Users lift a 130 g dish carrier out of a warm, humid microscope chamber by this handle, against magnets that bring the peak pull to about 4.5 N. It stands in the middle of the carrier's floor, fixed from below by an M2 screw that enters it by 3.3 mm; the dish locks beside it leave 10.5 mm free round its axis, reach 15.3 mm above the floor and lift straight up, and the chamber's lid passes 25.2 mm above the floor. The yearly need is 300.

Fingers need something to hook under, above the locks. The knob is 22 mm tall, with a head 11 mm across and 3 mm thick. The head's underside is 19 mm above the floor, 3.7 mm over the locks, and its top stays 3.2 mm below the lid.

The head leaves 5 mm to the locks on each side, so they lift out past it. The stem is 6 mm, slim enough for fingertips to close beneath the head.

It is turned, tapped and parted from 6061 bar, then faced and chamfered on top, and black anodised. The M2 hole is 5.5 mm deep, so the screw clamps before it reaches the bottom. At 4.5 N the joint is hardly loaded: 4.5 / 2.07 mm² is about 2 MPa in the screw. Both edges of the head have 0.4 mm chamfers, kind to gloves.

The part in CadQuery (millimetres):

```python
"""Holder knob."""

import cadquery as cq

EDGE = 0.4
M2 = 2
KNOB_D, KNOB_H, KNOB_HEAD, KNOB_HEAD_H, KNOB_HOLE = 6, 22, 11, 3, 5.5  # in the middle, so that the holder rises level

knob = (
    cq.Workplane("XY", origin=(0, 0, KNOB_H - KNOB_HEAD_H))
    .circle(KNOB_HEAD / 2)
    .extrude(KNOB_HEAD_H)
    .edges("%CIRCLE")
    .chamfer(EDGE)
    .faces("<Z")
    .workplane()
    .circle(KNOB_D / 2)
    .extrude(KNOB_H - KNOB_HEAD_H)
    .faces("<Z")
    .workplane()
    .hole(M2, KNOB_HOLE)
)

result = knob
```
